We need the piece that joins the two carbon leaves of a prosthetic foot and cushions the heel; 1,000 a year. x runs toward the toe from the ankle, z up from the floor.

In side view the sole leaf's top follows the corners (−72, 3.5), (−43, 3.5), (13, 13.4), (109, 1.5), (168, 10.6), blended with radii of about 200 mm. The upper leaf's underside follows (−53.5, 31.3), (11.7, 21), (93.3, 12.1), (141.6, 16.5). The sole is up to 70 mm wide and the upper leaf about 49.

A 2 mm pad covers the sole behind x = −4, and a nut plate hangs under the upper leaf behind x = −17. Toe-off passes 1.5 kN between the leaves at x = 109. At heel strike the sole's tip must rise about 6 mm. No bolts may pierce the leaves at the front. Expect mud, water and millions of steps.

The piece has to be spring and joint at once, so I cast polyurethane rubber straight between the leaves and let it bond to both as it cures. The leaves stand in the mould and form its floor and roof.

The web fills the gap from the ankle forward. Behind, it ends in a round hollow about 10 mm tall, starting at x = −4, so the heel leaf is free to rise and the rubber has no sharp inner corner to tear from. A lip 1.2 mm thick runs on under the upper leaf to x = −15, just short of the nut plate, and spreads the end of the bond.

The sides are concave and reach 2.5 mm inside the upper leaf's edge, which leaves the rubber room to bulge. These hollows and the rear one all open outward, so a mould that parts sideways releases them. In front, a 2 mm skin covers the sole's toe, level with the heel pad.

The part in CadQuery (millimetres):

```python
"""Core."""

import math
import cadquery as cq

TAIL_Z, TAIL_SLOPE = 30.4, 9  # top of the upper plate at x = 0, and its fall toward the toe in degrees
HEEL_ROOT = -4
SOLE_LINE = [(-72, 0, 3.5, 0), (-43, 0, 3.5, 170), (13, 7.6, 5.8, 230), (109, -1.5, 3, 208), (168, 7.6, 3, 0)]
SOLE_PLAN = [(-68, 25.5, 26), (-28, 28.8, 160), (42, 24.2, 200), (103, 37.8, 115), (148, 27.5, 40), (164, 10, 20)]
UPPER_T = 7.5
UPPER_UNDERSIDE = [(-53, -UPPER_T, 0), (13, -UPPER_T, 250), (95, -3.5, 250), (142, 8.4, 0)]
UPPER_PLAN = [(-47.5, 23, 22), (85, 25.3, 350), (123, 21, 30), (137, 7, 15)]
SKIN_T = 2
LIP_T, LIP_END = 1.2, -15  # the core runs on under the upper plate's tail
COVE_OUT, COVE_WIDE, COVE_DIP, COVE_FROM, COVE_SECTIONS = 2.5, 5, 0.3, 0.09, 49  # its concave sides
FAR = 60  # beyond any piece's side


def side_view():
    """A side view's workplane; 2 * FAR from it spans the whole foot."""
    return cq.Workplane("XZ", origin=(0, FAR, 0))


def top_view():
    """An outline's workplane; 2 * FAR from it spans the whole foot."""
    return cq.Workplane("XY", origin=(0, 0, -FAR))


def rounded(view, corners):
    """Straights and arcs through corners (x, y, radius)."""
    line = view.moveTo(*corners[0][:2])
    for before, (x, y, radius), after in zip(corners, corners[1:], corners[2:]):
        if not radius:
            line = line.lineTo(x, y)
            continue
        corner = cq.Vector(x, y)
        back = (cq.Vector(*before[:2]) - corner).normalized()
        on = (cq.Vector(*after[:2]) - corner).normalized()
        half = back.getAngle(on) / 2
        reach = radius / math.tan(half)
        start, end = corner + back * reach, corner + on * reach
        middle = corner + (back + on).normalized() * (radius / math.sin(half) - radius)
        line = line.lineTo(start.x, start.y).threePointArc((middle.x, middle.y), (end.x, end.y))
    return line.lineTo(*corners[-1][:2])


def plan(corners):
    """A plate's outline, the same on both sides."""
    tail = (corners[0][0], 0, 0)
    right = [(x, -y, radius) for x, y, radius in corners]
    return rounded(top_view(), [tail, *right, *reversed(corners), tail]).close()


def sole_line(over=0):
    """The corners of the sole's top, or of a line that far over it."""
    return [(x, z + t + over, radius) for x, z, t, radius in SOLE_LINE]


def roof_line():
    """The corners of the upper plate's underside, as it stands over the sole."""
    c, s = math.cos(math.radians(TAIL_SLOPE)), math.sin(math.radians(TAIL_SLOPE))
    return [(x * c + y * s, TAIL_Z - x * s + y * c, radius) for x, y, radius in UPPER_UNDERSIDE]


def height(line, x):
    edges = rounded(side_view(), line).wire().val().Edges()
    edge = next(e for e in edges if e.startPoint().x <= x <= e.endPoint().x)
    start, end = edge.startPoint(), edge.endPoint()
    if edge.geomType() == "LINE":
        return start.z + (end.z - start.z) * (x - start.x) / (end.x - start.x)
    centre = edge.arcCenter()
    return centre.z + math.copysign(math.sqrt(edge.radius() ** 2 - (x - centre.x) ** 2), start.z - centre.z)


def between(lower, upper):
    """The side view between two lines, drawn out across the whole foot."""
    return rounded(side_view(), [*lower, *reversed(upper)]).close().extrude(2 * FAR)


def cove():
    """The hollow that runs round the core under the upper plate's edge, as tall as the gap between the plates."""
    floor, roof = sole_line(SKIN_T), roof_line()
    right = [(x, -y, radius) for x, y, radius in UPPER_PLAN]
    # half the rim, from the middle of the tail to the middle of the toe
    rim = rounded(top_view(), [(right[0][0], 0, 0), *right, (right[-1][0], 0, 0)]).wire().val()
    sections = []
    for k in range(COVE_SECTIONS):
        t = 2 * (COVE_FROM + (1 - 2 * COVE_FROM) * k / (COVE_SECTIONS - 1))
        side = 1 if t <= 1 else -1  # back along the other side after the toe
        point, along = rim.positionAt(min(t, 2 - t)), rim.tangentAt(min(t, 2 - t))
        along = cq.Vector(side * along.x, along.y)
        out = cq.Vector(along.y, -along.x)
        centre = cq.Vector(point.x, side * point.y) + out * COVE_OUT
        low = height(floor, centre.x) - COVE_DIP
        tall = 0.6 * (height(roof, centre.x) - low)
        sections.append(cq.Wire.makeEllipse(COVE_WIDE, tall, centre + cq.Vector(0, 0, low + tall), along, out))
    return cq.Solid.makeLoft(sections)


def core_web():
    """The urethane between the plates, with concave sides and a round hollow toward the heel."""
    floor, roof = sole_line(SKIN_T), roof_line()
    low, high = height(floor, HEEL_ROOT) + COVE_DIP, height(roof, HEEL_ROOT) - LIP_T
    hollow = (
        side_view()
        .moveTo(HEEL_ROOT, high)
        .lineTo(LIP_END, height(roof, LIP_END) - LIP_T)
        .lineTo(LIP_END, FAR)
        .lineTo(-2 * FAR, FAR)
        .lineTo(-2 * FAR, -FAR)
        .lineTo(HEEL_ROOT, -FAR)
        .lineTo(HEEL_ROOT, low)
        .threePointArc((HEEL_ROOT + (high - low) / 2, (low + high) / 2), (HEEL_ROOT, high))
        .close()
        .extrude(2 * FAR)
    )
    return (
        between(sole_line(SKIN_T / 2), roof)
        .cut(hollow)
        .intersect(plan(UPPER_PLAN).offset2D(COVE_OUT).extrude(2 * FAR))
        .cut(cove())
    )


def make_core():
    heel = cq.Workplane("YZ", origin=(HEEL_ROOT, 0, 0)).rect(4 * FAR, 4 * FAR).extrude(-2 * FAR)
    return (
        between(sole_line(), sole_line(SKIN_T))
        .cut(heel)
        .union(core_web())
        .intersect(plan(SOLE_PLAN).extrude(2 * FAR))
    )


result = make_core()
```
